The arm of this surgical clamp rocks on a base plate: a nut pushes its tail down, its nose lifts a bell. Positions are from the bell's axis and the plate's underside.

- Bell: cross pin 3.45 mm thick and 16 mm long, axis at height 42, through a 6 mm stem with its tip at 47.5. The cup below is 26 mm across, top at 25; a scalpel needs 8 mm beside it.
- Plate: top face at 6, ending 98 mm back. At 28.5 mm is a notch of 2 mm radius, floor at 4.5, with 14 mm of straight length.
- Stud: 7 mm, 84.5 mm back.
- Washer around the stud: 14.5 mm outside, 9 mm bore; it can follow down to height 9.5.

The nose must dip 12 degrees, and the arm must draw back off the pin. It lifts off by hand for washing. Worst load is 1,600 N at the pin and 814 N at the washer; arm and plate flex but mustn't touch elsewhere. Steam at 132 °C. Yearly need: 1,500.

A thin neck rising from a broad, low tail suits investment casting, and 1,500 a year pays for the wax die. The slot is cast; ridge, fork and grooves are milled.

The neck starts 26 mm back, 13 mm clear of the cup. At its bend it is 4.5 mm wide and about 11.6 mm deep, and carries about 45 N m: 450 MPa, or some 600 MPa at the inside of the curve. That calls for stainless 420, hardened.

The fork's slot is 7.5 mm wide for the 6 mm stem. Its grooves are open at the top, so the pin lifts out. A ridge of 1.5 mm radius, 14 mm long, rocks in the notch without a hinge pin.

The stud's slot is also 7.5 mm wide, with about 7 mm free ahead of the stud for drawing back and a rear end sloped 12 degrees to lie along the tilted stud. The sole clears the plate by 2.5 mm, rising to 4 mm at the tip. A crown about 0.5 mm high keeps the washer's load near its middle.

The model, in CadQuery:

```python
"""Rocker arm."""

from math import cos, degrees, radians, tan
import cadquery as cq

BRAZE_GAP = 0.05  # on the diameter of cross pin and stud; nickel filler seals it in the hardening furnace
PLATE_T = 6
END_X = 98
FULCRUM_X, STUD_X = 28.5, 84.5
NOTCH_DEPTH = 1.5
THREAD_D = 7
STEM_TOP = 47.5
EYE_D = 3.5
PIN_Z = 42
PIN_D = EYE_D - BRAZE_GAP
SOLE_Z, FLANK_Z, TAIL_Z, NECK_Z, CHIN_Z, CREST_Z = 8.5, 10, 13, 22, 35.5, 47
NOSE_X, CHEEK_X, FRONT_X, TAIL_X = -4, 11, 26, 97.5
NOSE_W, WEB_W, FRONT_W, TAIL_W = 16, 4.5, 22, 18
FRONT_FLANK, TAIL_FLANK = (6, 15.5), (5, 15.5)  # y, z where the rounded flank turns hollow
TAIL_FLANK_Z = 11  # where the flank starts, at the tip
RISE_X, RISE_R, TIP_Z = 55, 50, 10  # the sole rises toward the tip, to stay clear of the plate as both flex
SADDLE_L, SADDLE_R, SADDLE_SLOPE = 14, 50, 6  # a crown under the washer, which bears near its middle as the arm rocks
SADDLE_PEAK = TAIL_Z + SADDLE_L / 2 * tan(radians(SADDLE_SLOPE))
SIDE = [(FRONT_X, CHIN_Z, 11), (NOSE_X, CHIN_Z, 2), (NOSE_X, 41.5, 1), (CHEEK_X - 1, CREST_Z, 10),  # x, z, radius: arch, chin, lip, brow
        (26.5, CREST_Z, 22), (49.5, 16, 22), (70, TAIL_Z, 50),  # crest, hollow of the back, start of the flat
        (STUD_X - SADDLE_L / 2, TAIL_Z, 20), (STUD_X, SADDLE_PEAK, SADDLE_R), (STUD_X + SADDLE_L / 2, TAIL_Z, 20)]
CHEEK = [(13, 2.7), (17, WEB_W / 2)]  # x, y of the control points of the sweep from nose to web
TAIL_R, EDGE_R = 9.5, 0.6
FORK_W, FORK_X = 7.5, 5.5
GROOVE_R = 1.9  # open seats: the pin rests on their floor
GROOVE_Z = PIN_Z - PIN_D / 2 + GROOVE_R
SLOT_W, SLOT_X, SLOT_EDGE_R = 7.5, 77.5, 0.4  # long enough for the tail to swing up off the stud
TILT = 12  # degrees that the arm rocks, lowering the bell 6.7; the slot's rear end slopes as much, to lie flat along the stud
RIDGE_R, RIDGE_L = 1.5, 14  # the fulcrum under the arm
FULCRUM_Z = PLATE_T - NOTCH_DEPTH + RIDGE_R


def is_sharp(part, edge):
    middle = edge.positionAt(0.5)
    one, other = (face.normalAt(middle) for face in part.Faces() if any(edge.isSame(e) for e in face.Edges()))
    return degrees(one.getAngle(other)) > 20


def slot_end(z):
    """The x at which the slot ends, at that height."""
    return FULCRUM_X + (STUD_X + THREAD_D / 2 - FULCRUM_X) / cos(radians(TILT)) + (z - FULCRUM_Z) * tan(radians(TILT))


def slot_core():
    start = SLOT_X - SLOT_W / 2
    sections = [
        cq.Workplane("XY", origin=((start + slot_end(z)) / 2, 0, z)).slot2D(slot_end(z) - start, SLOT_W).val()
        for z in (FULCRUM_Z, NECK_Z)
    ]
    return cq.Workplane(obj=cq.Solid.makeLoft(sections))


def tail_section(x, half, edge_z, flank):
    web = WEB_W / 2
    hollow = cq.Edge.makeTangentArc(cq.Vector(web, NECK_Z), cq.Vector(0, -1), cq.Vector(*flank))
    belly = cq.Edge.makeTangentArc(cq.Vector(*flank), hollow.tangentAt(1), cq.Vector(half, edge_z))
    hollow_y, hollow_z, _ = hollow.positionAt(0.5).toTuple()
    belly_y, belly_z, _ = belly.positionAt(0.5).toTuple()
    return (
        cq.Workplane("YZ", origin=(x, 0, 0))
        .moveTo(web, NECK_Z)
        .threePointArc((hollow_y, hollow_z), flank)
        .threePointArc((belly_y, belly_z), (half, edge_z))
        .lineTo(half, SOLE_Z)
        .lineTo(-half, SOLE_Z)
        .lineTo(-half, edge_z)
        .threePointArc((-belly_y, belly_z), (-flank[0], flank[1]))
        .threePointArc((-hollow_y, hollow_z), (-web, NECK_Z))
        .close()
        .val()
    )


def side_outline():
    corners = SIDE + [(RISE_X, SOLE_Z, RISE_R)]
    outline = cq.Sketch().polygon(
        [(FRONT_X, SOLE_Z), *[(x, z) for x, z, _ in SIDE], (END_X, TAIL_Z), (END_X, TIP_Z), (RISE_X, SOLE_Z), (FRONT_X, SOLE_Z)]
    )
    for x, z, radius in corners:
        outline = outline.vertices(cq.selectors.NearestToPointSelector((x, z, 0))).fillet(radius).reset()
    return outline


def arm_body():
    """The arm without its ridge, before fork and grooves are cut."""
    web, nose, top = WEB_W / 2, NOSE_W / 2, CREST_Z + 1
    # Tail: rounded flanks that sweep up into the web
    tail = cq.Workplane(obj=cq.Solid.makeLoft([
        tail_section(FRONT_X, FRONT_W / 2, FLANK_Z, FRONT_FLANK),
        tail_section(END_X, TAIL_W / 2, TAIL_FLANK_Z, TAIL_FLANK),
    ]))
    # Web, widening into the nose
    neck = (
        cq.Workplane("XY", origin=(0, 0, NECK_Z))
        .moveTo(NOSE_X, -nose)
        .lineTo(CHEEK_X, -nose)
        .bezier([(x, -y) for x, y in CHEEK] + [(FRONT_X, -web)], includeCurrent=True)
        .lineTo(STUD_X, -web)
        .lineTo(STUD_X, web)
        .lineTo(FRONT_X, web)
        .bezier(CHEEK[::-1] + [(CHEEK_X, nose)], includeCurrent=True)
        .lineTo(NOSE_X, nose)
        .close()
        .extrude(top - NECK_Z)
    )
    # Side outline
    side = cq.Workplane("XZ", origin=(0, FRONT_W, 0)).placeSketch(side_outline()).extrude(2 * FRONT_W)
    # Round end of the tail
    round_end = (
        cq.Workplane("XY")
        .box(2 * END_X, 2 * FRONT_W, top, centered=(False, True, False))
        .translate((TAIL_X - TAIL_R - 2 * END_X, 0, 0))
        .union(cq.Workplane("XY", origin=(TAIL_X - TAIL_R, 0, 0)).circle(TAIL_R).extrude(top))
    )
    body = tail.union(neck).intersect(side).intersect(round_end)
    part = body.val()
    body = body.edges().filter(lambda edge: is_sharp(part, edge)).fillet(EDGE_R)
    # Slot for the stud, rounded where the washer runs over it
    rim = cq.selectors.BoxSelector(
        (SLOT_X - SLOT_W, -SLOT_W / 2 - EDGE_R, TAIL_Z - EDGE_R),
        (slot_end(NECK_Z), SLOT_W / 2 + EDGE_R, NECK_Z),
        boundingbox=True,
    )
    return body.cut(slot_core()).edges(rim).fillet(SLOT_EDGE_R)


def round_bottomed(x, z, radius, top, length):
    """A bar along y with a round underside, centred on x, z, and a flat top."""
    return (
        cq.Workplane("XZ", origin=(x, length / 2, 0))
        .moveTo(-radius, top)
        .lineTo(-radius, z)
        .threePointArc((0, z - radius), (radius, z))
        .lineTo(radius, top)
        .close()
        .extrude(length)
    )


ridge = round_bottomed(FULCRUM_X, FULCRUM_Z, RIDGE_R, FLANK_Z, RIDGE_L)
fork = cq.Workplane("XY").slot2D(2 * FORK_X + FORK_W, FORK_W).extrude(STEM_TOP)
grooves = round_bottomed(0, GROOVE_Z, GROOVE_R, CREST_Z, 2 * NOSE_W)

result = arm_body().union(ridge).cut(fork).cut(grooves)
```
